Background: a robot's track wheel is two toothed discs, and this part carries them on a gearmotor's shaft. Distances run outward from the motor's mounting face, in mm.
- Shaft: 4 diameter, 12 long, 3.5 over a flat on its last 8. A fixed boss, 7 diameter, ends at 2.5.
- Side plate: on the mounting face, out to 1.5. Two rounded motor screw heads on it, 5.7 diameter and centred 8.5 from the axis, reach 3.15.
- Inner disc: from 16.5 to 18.5, round hole 10.3.
- Outer disc: from 31.5 to 33.5, hole 8.3 with flats 6.3 apart; it takes the torque. A cap outside enters this hole by 0.3.
- An M3 x 8 screw through the cap, with 1 under its head, clamps the outer disc.
- The assembled wheel slides on from outside. Screw heads on the inner disc leave a radius of 8.2 free.
- Torque 0.49 N m either way; 20 N across the axis at 25, and 9 N along it at a radius of 37.
- The wheel's position along the shaft must come right without measuring.
- 600 a year.

Stainless 303 turns freely and doesn't rust. The part is turned from bar in two set-ups, and only the spigot's flats are milled.

The 4 mm bore is 9 mm deep with a flat bottom. Pushed home, it stops on the shaft's end, sets the discs in line and leaves 0.5 mm to the motor's boss. The motor screw heads reach 0.15 mm past the hub's inner end, but they are domed and only 3.2 mm across there, so the collar's chamfered edge turns 0.7 mm clear of them.

An M3 set screw bears on the middle of the shaft's flat and carries the torque: 490 / 1 = 490 N at the edge of its 2 mm tip, against about 1,170 N when tightened to 0.7 N m. A 12 mm collar gives a 4 mm screw room to sit below the surface; the 10 mm body would let it stick out.

The body passes through the inner disc and ends in a shoulder for the outer one. There an 8 mm spigot with flats 6 mm apart drives the disc. It is 1.5 mm long in a 2 mm disc, so the cap clamps the disc and not the spigot.

CAD program (CadQuery, mm):

```python
"""Drive hub.

z = 0 is its inner end, 3 mm outward from the motor's mounting face, and z points outward.
Names that end in _X are distances from the robot's middle; the mounting face lies at WALL_X.
"""

import math
import cadquery as cq

TRACK_X = 74.5  # middle of each track
SPACER_L = 13
OUTER_DISC_X = TRACK_X + SPACER_L / 2
SHEET = 1.5
HULL_X = 51  # outside of each side plate
WALL_X = HULL_X - SHEET  # its inside
SHAFT_D = 4
SHAFT_L = 12
HUB_D = 10
COLLAR_D, COLLAR_L = 12, 10  # takes the set screw
HUB_X = HULL_X + 1.5  # its inner end
HUB_L = OUTER_DISC_X - HUB_X  # to the shoulder
HUB_BORE_L = WALL_X + SHAFT_L - HUB_X  # the shaft's end stops on its flat bottom, which sets the wheel in line
SET_SCREW_AT = 5  # from the inner end
SPIGOT_D, SPIGOT_AF, SPIGOT_L = 8, 6, 1.5  # double D, ends short of the cap
M3_TAP_L, M3_DRILL_L, M3_CORE = 9, 11, 2.5  # for the centre screws
EDGE = 0.3  # lead-in chamfers
DRILL_POINT = 140


def drilled(d, depth, thread_d=0, thread_l=0):
    """A blind hole from z = 0 down, with its drill point; a thread is drawn at its major diameter."""
    tip = depth + d / 2 / math.tan(math.radians(DRILL_POINT / 2))
    hole = (
        cq.Workplane("XZ")
        .polyline([(0, 0), (0, -tip), (d / 2, -depth), (d / 2, 0)])
        .close()
        .revolve(360, (0, 0), (0, 1))
    )
    if thread_d:
        hole = hole.union(cq.Workplane("XY").circle(thread_d / 2).extrude(-thread_l))
    return hole


def hub_profile():
    """Radius and z, from the motor's end to the spigot's."""
    c, r, s, top = COLLAR_D / 2, HUB_D / 2, SPIGOT_D / 2, HUB_L + SPIGOT_L
    return [(c - EDGE, 0), (c, EDGE), (c, COLLAR_L - EDGE), (c - EDGE, COLLAR_L), (r, COLLAR_L),
            (r, HUB_L - EDGE), (r - EDGE, HUB_L), (s, HUB_L), (s, top - EDGE), (s - EDGE, top)]


top = HUB_L + SPIGOT_L
centre_thread = drilled(M3_CORE, M3_DRILL_L, 3, M3_TAP_L)
spigot_flats = (
    cq.Workplane("XY", origin=(0, 0, HUB_L))
    .rarray(SPIGOT_AF + HUB_D, 1, 2, 1)
    .rect(HUB_D, HUB_D)
    .extrude(SPIGOT_L)
)
bore = cq.Workplane("XY").circle(SHAFT_D / 2).extrude(HUB_BORE_L)  # 4 H8, for the gearmotor's D shaft
set_screw = cq.Workplane("YZ", origin=(0, 0, SET_SCREW_AT)).circle(3 / 2).extrude(COLLAR_D)  # M3 set screw

hub = (
    cq.Workplane("XZ")
    .polyline([(0, 0), *hub_profile(), (0, top)])
    .close()
    .revolve(360, (0, 0), (0, 1))
    .cut(spigot_flats)
    .cut(bore)
    .faces("<Z")
    .edges(cq.selectors.RadiusNthSelector(0))
    .chamfer(EDGE)
    .cut(centre_thread.translate((0, 0, top)))
    .cut(set_screw)
)

result = hub
```
